- Closes the filling hole of a garden roller's drum; pulled and refitted by hand, often wet.
- Datum: the drum's flat end face, heights measured outward.
- Hole: a steel neck, 22.4 mm bore and 25.4 mm outside, with its rim at +4 mm. Its outer root has a 1.5 mm radius. Inside, the bore rounds off with a 3 mm radius into the sheet's inner face at -1.5 mm.
- A frame arm passes over the hole at +16.7 mm, and the drum can float 1.2 mm toward it.
- Pressure: 0.05 bar from the water, and about 0.2 bar in hot sun with some air left inside.
- Weather, grit and sunlight.
- 15,000 a year, from a plain two-part mould.

Rubber can seal on an unmachined neck, and EPDM stands sun and water. It is compression moulded.

The shank is 23.4 mm, so the neck squeezes it by 0.5 mm a side, a fifth of its 2.45 mm wall. At 0.2 bar the water pushes with 0.02 x 394 = 8 N. A 24 mm bead, 1 mm below the end face, springs out behind the neck's rounded root and helps to hold it. The nose tapers to 20.5 mm to find the hole.

The head is 30 mm across and stands 11 mm off the end face, enough to grip, and clears the arm by 4.5 mm at the end of the drum's float. Its skirt hides the neck and stops 0.6 mm short of the end face, so the head seats on the neck's rim. An 18.5 mm core from the wet end keeps the walls thin for an even cure. The mould parts under the skirt, away from the sealing band.

The model, in CadQuery:

```python
"""Fill plug. The drum's end face is z = 0."""

import cadquery as cq

PORT_D = 22.4
PORT_H = 4
PLUG_D = 30
PLUG_H = 11
PLUG_EDGE_R = 1
PLUG_SQUEEZE = 0.5  # a side; the shank is drawn at its free size
PLUG_BEAD_D = 24  # catches behind the neck's rounded root
PLUG_BEAD_L = 1
PLUG_NOSE_D = 20.5  # lead-in
PLUG_NOSE_L = 6
PLUG_CORE_D = 18.5  # hollow from the wet end
PLUG_ROOF = 2.5
PLUG_SKIRT = 1.8  # covers the neck
SKIRT_GAP = 0.6  # to the end face: the head stops on the neck

shank_r = PORT_D / 2 + PLUG_SQUEEZE
skirt_r = PLUG_D / 2 - PLUG_SKIRT
tip_z = -PLUG_BEAD_L - PLUG_NOSE_L
roof_z = PLUG_H - PLUG_ROOF

plug = (
    cq.Workplane("XZ")
    .polyline([
        (0, PLUG_H), (PLUG_D / 2, PLUG_H), (PLUG_D / 2, SKIRT_GAP), (skirt_r, SKIRT_GAP), (skirt_r, PORT_H), (shank_r, PORT_H),
        (shank_r, 0), (PLUG_BEAD_D / 2, -PLUG_BEAD_L), (PLUG_NOSE_D / 2, tip_z),
        (PLUG_CORE_D / 2, tip_z), (PLUG_CORE_D / 2, roof_z), (0, roof_z),
    ])
    .close()
    .revolve(360, (0, 0, 0), (0, 1, 0))
    .faces(">Z")
    .edges("%CIRCLE")
    .fillet(PLUG_EDGE_R)
)

result = plug
```
